This is the body of a small vibration robot. It stands open side down and must pass for a 28 mm drinks cap (thread pitch 3.18 mm, 1.5 turns), though it closes no bottle. Positions are in mm from its axis.

- On top, 13 mm adhesive dots, 1 mm thick, at (-7.6, 0.6) for a motor and (5, 5.5) for a coin cell. The cell is 20 across, centred at (6, 9).
- Two 10.2 mm stick-on eyes at (-2.2, -9.6) and (7.6, -6.2).
- Two 0.55 mm leads, to be held under the cell at radius 12.9, heading 85 degrees.
- A clip to be parked at heading 70 degrees, centred 3.3 above the table. Its mouth is 3.3 wide and 3.6 deep, with sprung contacts 2.7 apart.

The motor shakes it with 0.48 N. We need 20,000 a year. Our moulds open straight, with no unscrewing core.

The thread decides the material. With no unscrewing core it must be pulled off, so the cap is injection moulded in white PP, which stretches. The crests leave 26.4 mm inside a 27.8 mm bore, a stretch of about 5 %.

The cap is 30 mm across and 11 mm high, with 1.1 mm skirt and top and 1 degree of draft. Its 108 fine grooves run out through the shoulder, so they release upward.

Two ribs at 70 degrees measure 3.1 mm over both. They spread the clip's contacts by 0.2 mm each, enough to hold it. They reach 3.6 mm past the rim, the depth of the mouth. The thread is interrupted behind them, because they stiffen the skirt.

Two 1 mm pegs leave a 1.0 mm gap that pinches both leads (1.1 mm together). They stand 0.9 mm high, so the cell on its 1 mm dot clears them.

CAD program (CadQuery, mm):

```python
"""White cap."""

import cadquery as cq
from math import radians, tan

CAP_DRAFT = 1
BORE_DRAFT = 1
THREAD_PITCH = 3.18  # that of the 28 mm PCO 1810 drinks neck; nothing is screwed in
THREAD_TURNS = 1.5
THREAD_START = 2.4
THREAD_W, THREAD_GAP = 1.8, 4.5
THREAD_DEPTH = 0.7  # shallower than a bottle needs, to strip off the core
SEAL_D, SEAL_ROOT, SEAL_TIP, SEAL_FILLET = 22.6, 0.9, 0.6, 0.35  # lip that meets the neck's mouth
WHITE_D, WHITE_H, WHITE_SHOULDER = 30, 11, 2.2
WHITE_BORE, WHITE_TOP, WHITE_SEAL = 27.8, 1.1, 1.2
WHITE_BAND = 2.4  # plain band under the ribs
WHITE_RIBS, WHITE_GROOVE = 108, (0.45, 0.18)  # groove: width, depth
GREEN_H = 11.6
LEAD_D = 0.55
DRAFT = 0.6
LEAD_IN = 0.3
JAW_L = 3.6
PINCH = 2 * LEAD_D - 0.1  # a gap that grips both leads
PARK_HEADING = 70
PARK_H = 6.6
PARK_W = 3.1
PARK_RIB = 0.8
PEG_HEADING, PEG_AT, PEG_D, PEG_H = 85, 12.9, 1, 0.9  # two pegs under the cell grip the leads


def cap_section(d, h, shoulder, bore, top, seal):
    """Half section of a plain cap: drafted skirt, rounded shoulder and sealing lip."""
    ceiling = h - top
    outer_corner = (d / 2 - h * tan(radians(CAP_DRAFT)), h)
    inner_corner = (bore / 2 - ceiling * tan(radians(BORE_DRAFT)), ceiling)
    lip = SEAL_D / 2
    return (
        cq.Sketch()
        .polygon([
            (0, ceiling),
            (lip - SEAL_ROOT / 2, ceiling),
            (lip - SEAL_TIP / 2, ceiling - seal),
            (lip + SEAL_TIP / 2, ceiling - seal),
            (lip + SEAL_ROOT / 2, ceiling),
            inner_corner,
            (bore / 2, 0),
            (d / 2, 0),
            outer_corner,
            (0, h),
            (0, ceiling),
        ])
        .vertices(cq.selectors.NearestToPointSelector((*outer_corner, 0)))
        .fillet(shoulder)
        .reset()
        .vertices(cq.selectors.NearestToPointSelector((*inner_corner, 0)))
        .fillet(shoulder - top)
        .reset()
        .vertices(cq.selectors.BoxSelector((lip - SEAL_ROOT, ceiling - 0.1, -1), (lip + SEAL_ROOT, ceiling + 0.1, 1)))
        .fillet(SEAL_FILLET)
        .reset()
    )


def cap_thread(bore, gaps):
    """Right-hand thread: a round bead whose back is sunk into the skirt. It is left out where a boss or rib stiffens the skirt, so that it strips off the core."""
    back, crest = bore / 2 + 0.1, bore / 2 - THREAD_DEPTH
    path = cq.Wire.makeHelix(THREAD_PITCH, THREAD_PITCH * THREAD_TURNS, crest, center=cq.Vector(0, 0, THREAD_START))
    thread = (
        cq.Workplane("XZ")
        .moveTo(back, THREAD_START - THREAD_W / 2)
        .threePointArc((crest, THREAD_START), (back, THREAD_START + THREAD_W / 2))
        .close()
        .sweep(path, isFrenet=True)
    )
    for heading in gaps:
        thread = thread.cut(
            cq.Workplane("XY")
            .box(THREAD_GAP, THREAD_GAP, GREEN_H, centered=(True, True, False))
            .translate((bore / 2, 0, 0))
            .rotate((0, 0, 0), (0, 0, 1), heading)
        )
    return thread


def groove(d, size, foot, h):
    """A round-bottomed groove that follows the skirt's draft, from its foot out through the shoulder."""
    width, depth = size
    radius, slope = (width ** 2 / 4 + depth ** 2) / (2 * depth), tan(radians(CAP_DRAFT))
    return cq.Solid.makeCone(radius, radius + h * slope, h, pnt=cq.Vector(d / 2 - foot * slope + radius - depth, 0, foot))


def parking_ribs():
    """Two ribs on the white cap's skirt, together nearly as thick as the cell."""
    root, tip = (WHITE_D + WHITE_BORE) / 4, WHITE_D / 2 + JAW_L
    flare = PARK_H * tan(radians(DRAFT))
    inner, outer = (PARK_W - 2 * PARK_RIB - flare) / 2, (PARK_W + flare) / 2
    return (
        cq.Workplane("XY")
        .polyline([(root, inner), (tip, inner), (tip, outer - LEAD_IN), (tip - LEAD_IN, outer), (root, outer)])
        .close()
        .extrude(PARK_H, taper=DRAFT)
        .mirror("XZ", union=True)
    )


section = cap_section(WHITE_D, WHITE_H, WHITE_SHOULDER, WHITE_BORE, WHITE_TOP, WHITE_SEAL)
thread, knurl = cap_thread(WHITE_BORE, [PARK_HEADING]), groove(WHITE_D, WHITE_GROOVE, WHITE_BAND, WHITE_H)
ribs = parking_ribs().rotate((0, 0, 0), (0, 0, 1), PARK_HEADING)
knurls = (
    cq.Workplane("XY")
    .polarArray(0, 180 / WHITE_RIBS, 360, WHITE_RIBS)
    .eachpoint(lambda loc: knurl.moved(loc))
)
pegs = (  # pegs for the leads
    cq.Workplane("XY", origin=(0, 0, WHITE_H - WHITE_TOP))
    .transformed(rotate=(0, 0, PEG_HEADING))
    .center(PEG_AT, 0)
    .rarray(PINCH + PEG_D, 1, 2, 1)
    .circle(PEG_D / 2)
    .extrude(WHITE_TOP + PEG_H)
)

result = (
    cq.Workplane("XZ")
    .placeSketch(section)
    .revolve(360, (0, 0), (0, 1))
    .union(thread)
    .cut(knurls)
    .union(ribs)
    .union(pegs)
)
```
